- Job: joins a lift column to the floor. Datum: the centre of the underside.
- Floor: flat concrete with four M10 anchors at (±90, ±90) mm. The whole underside must lie flat on it.
- Column: its foot, 163 mm square, stands centred on top. It has M10 threads at (±73, ±73) mm that begin 15 mm above this part, and the screws go in from below.
- Load: 3,000 N m of bending in any direction when the column is knocked at rest, plus about 1,300 N of weight.
- Room: 250 mm square on the floor, and at most 15 mm high.
- Dry hall, floor mopped now and then.
- 1,000 a year.

The knock decides the thickness, and it is worst along a diagonal, where one anchor lies farthest out. Leaving out what its two neighbours take, it pulls with 3,000 / 0.255 = 11.8 kN, and it lies 24 mm outside the column's screw along the diagonal. That bends the corner with 283 N m. Across the screw hole, about 54 mm of width is left beside the countersink, so 10 mm of plate sees some 315 N/mm². S355 bears that, as it yields at 355 N/mm². 8 mm would reach about 490 N/mm², well past this limit.

A flat plate with plain holes suits laser cutting. The 200 mm square leaves 10 mm from the anchors' centres to the edge. The four column screws are countersunk from below, which keeps the underside flat; their countersinks take just under 6 mm of the thickness. The corners are rounded by 3 mm. Eight more 6.6 mm holes lie along two edges.

The model, in build123d:

```python
"""Base plate."""

from functools import cache
from typing import NamedTuple
from build123d import *

UP = (0, 0, 1)
DOWN = (0, 0, -1)
PITCH = {3: 0.5, 4: 0.7, 5: 0.8, 6: 1.0, 8: 1.25, 10: 1.5, 12: 1.0, 20: 1.5}  # M12 and M20 are the fine threads of panel fittings
CORE = {3: 2.5, 4: 3.3, 5: 4.2, 6: 5.0, 8: 6.8, 10: 8.5, 12: 11.0, 20: 18.5}  # tap drills
CLEAR = {3: 3.4, 4: 4.5, 5: 5.5, 6: 6.6, 8: 9.0, 10: 11.0}  # ISO 273 medium
SUNK_HEAD = 2.24  # ISO 10642, times the thread


class Holes(NamedTuple):
    """Like holes: their mouths, the way in, and what is done to them (drill, tap or ream)."""
    points: list
    along: tuple
    d: float
    depth: float
    kind: str = "drill"
    through: bool = True
    sink: float = 0
    counterbore: tuple = ()

    @property
    def drilled(self):
        """Depth of the drill's full diameter."""
        return self.depth + (2 * PITCH[self.d] if self.kind == "tap" and not self.through else 0)


def clearance(points, along, m, depth, sunk=False, counterbore=()):
    return Holes(points, along, CLEAR[m], depth, sink=SUNK_HEAD * m * sunk, counterbore=counterbore)


def corners(x, y):
    return [(x, y), (-x, y), (-x, -y), (x, -y)]


def level(points, z):
    return [(x, y, z) for x, y in points]


def frame(origin, z_dir, x_dir=None):
    return Plane(tuple(origin), x_dir=x_dir and tuple(x_dir), z_dir=tuple(z_dir)).location


def turned(outline, mode=Mode.ADD, at=Location()):
    """Revolves (radius, z) corners about the z of `at`."""
    with BuildSketch(Plane(at * Plane.XZ.location)) as section:
        Polygon(*outline, align=None)
    revolve(section.sketch, Axis(at), mode=mode)


def cut_holes(*patterns):
    for h in patterns:
        r = h.d / 2
        mouth = [(h.sink / 2, 1), (h.sink / 2, 0), (r, r - h.sink / 2)] if h.sink else [(r, 1 if h.through else 0)]
        if h.counterbore:
            mouth = [(h.counterbore[0] / 2, 0), (h.counterbore[0] / 2, -h.counterbore[1]), (r, -h.counterbore[1])]
        pilot = [(CORE[h.d] / 2, -h.depth), (CORE[h.d] / 2, -h.drilled)] if h.drilled > h.depth else []
        point = 0.3 * h.d * (h.kind == "drill" and not h.through)
        with BuildPart(mode=Mode.PRIVATE) as cutter:
            turned([(0, mouth[0][1]), *mouth, (r, -h.depth), *pilot, (0, -h.drilled - point)])
        add([frame(p, -Vector(h.along)) * cutter.part for p in h.points], mode=Mode.SUBTRACT)


BASE_W = 200
BASE_T = 10
BOTTOM_BOLTS = corners(73, 73)
BASE_ANCHORS = corners(90, 90)
BASE_SMALL_HOLES = corners(93, 35) + corners(93, 70)
BASE_BOLT_HOLES = clearance(level(BOTTOM_BOLTS, 0), UP, 10, BASE_T, sunk=True)
BASE_HOLES = [Holes(level(BASE_SMALL_HOLES, BASE_T), DOWN, CLEAR[6], BASE_T), BASE_BOLT_HOLES]


@cache
def base_plate_outline():
    with BuildSketch() as outline:
        RectangleRounded(BASE_W, BASE_W, 3)
        with Locations(*BASE_ANCHORS):
            Circle(CLEAR[10] / 2, mode=Mode.SUBTRACT)
    return outline.sketch


outline = base_plate_outline()
thickness = BASE_T
holes = BASE_HOLES

with BuildPart() as plate:
    extrude(outline, thickness)
    cut_holes(*holes)

result = plate.part
```
